- Keeps neighbouring balls apart in a greased steering bearing that turns slowly and often reverses.
- Forty 12 mm balls run on a 222 mm circle, with one spacer in each gap. Evenly spread, the balls are 5.42 mm apart at their nearest points.
- The full train must keep 1 to 2 mm of total slack, for heat and for feeding in the last ball.
- The race is an arch about 12.2 mm across, with a 2 mm gap between the rings above and below the balls. Balls and spacers enter through a 13 mm hole.
- Grease must be able to pass along the train.
- The spacer carries only the push of one ball on the next.
- Number needed: 80,000 a year.

At 80,000 a year for a part this small, moulding is the obvious process. Acetal slides well on steel and takes the light push between balls.

The length follows from the slack. A web of 5.38 between ball faces leaves 40 x (5.418 − 5.38), about 1.5 mm, in the whole train. The balls sink 0.0035 deeper at each end, onto the rim of the hole, and that makes it 1.8.

To stay between 1 and 2, the forty spacers must hold the balls 5.368 to 5.393 apart on average. Moulded acetal varies by some 0.05 either way, and a batch leans one way: up to 2 mm over the train, enough to jam it. So the spacers are sorted by length, gauged between two balls, and each train is made up to leave 1 to 2.

Each end has a shallow cup of radius 6.1 for the 12 mm ball, 0.5 deep on the axis, so the balls centre the spacer. The outside is 9.5, smaller than the balls, so the spacer keeps off the race. Grease passes round it, where the race leaves about 1 mm, and gets by the balls through the gap between the rings. The 3 mm hole along the axis is no way through, since a ball shuts it at each end; it holds grease against the balls.

The mould parts round the middle. Outside and hole both taper 1 degree from there toward each end, so either half of the tool lets go cleanly.

The model, in build123d:

```python
"""Ball spacer."""

from math import radians, tan
from build123d import *

draft = 1
ball_d = 12
spacer_d = 9.5
spacer_web = 5.38
spacer_cup = 0.5
spacer_hole = 3


def half_section(points, rounds=()):
    """The half section of a turned piece from (radius, z) corners; rounds: (radius, z, fillet radius)."""
    with BuildSketch(Plane.XZ) as section:
        Polygon(*points, align=None)
        for r, z, radius in rounds:
            fillet(section.vertices().sort_by_distance((r, z, 0))[0], radius)
    return section.sketch


def slope(length, angle=draft):
    return length * tan(radians(angle))


end, radius = spacer_web / 2 + spacer_cup, spacer_d / 2
with BuildPart() as spacer:
    revolve(half_section([(spacer_hole / 2 + slope(end), -end), (radius - slope(end), -end), (radius, 0), (radius - slope(end), end), (spacer_hole / 2 + slope(end), end), (spacer_hole / 2, 0)]))
    with Locations(*[(0, 0, way * (spacer_web / 2 + ball_d / 2 + 0.1)) for way in (1, -1)]):
        Sphere(ball_d / 2 + 0.1, mode=Mode.SUBTRACT)

result = spacer.part
```
